- Keeps a 2.1 kg laptop from sliding on the steel tray of a console that is swung about and wheeled through doorways.
- Datum: the tray's free end and one long edge.
- Tray: flat top 290 mm wide. The long edges are bent down, and the bends take up the outer 4 mm.
- A tube welded across the tray begins 395 mm from the free end.
- Laptop: base 350 x 240 mm, all of which must rest on this piece.
- The surface is wiped with disinfectant and should leave no loose edge to lift.
- Quantity: 150 a year.

Grip and an easy wipe are all that is asked, so a flat piece of rubber sheet will do. I choose 4 mm NBR, die cut, and bond it to the tray over its whole face.

It measures 377 x 274 mm, which takes the 350 x 240 mm laptop with some margin all round. Along the long edges it stays 8 mm in, so it lies wholly on flat metal and never on the bend, where it would peel. It stops 12 mm short of the free end and 6 mm short of the welded tube, which leaves room for the weld and for a cloth.

The corners have an 8 mm radius, because sharp rubber corners are the first to lift. There are no holes or ribs to collect dirt.

CAD program (CadQuery, mm):

```python
"""Tray mat.

Drawn from the axis of the console's post, with the tray's top at z = 0.
The tray's free end lies at x = -425, its long edges at y = -350 and y = -60, and the welded tube begins at x = -30.
"""

import cadquery as cq

TRAY_X = (-425, 25)
TRAY_Y = (-350, -60)
MAT_T = 4

x0, x1 = TRAY_X[0] + 12, -36
y0, y1 = TRAY_Y[0] + 8, TRAY_Y[1] - 8

mat = (
    cq.Workplane("XY")
    .box(x1 - x0, y1 - y0, MAT_T, centered=False)
    .translate((x0, y0, 0))
    .edges("|Z")
    .fillet(8)
)

result = mat
```
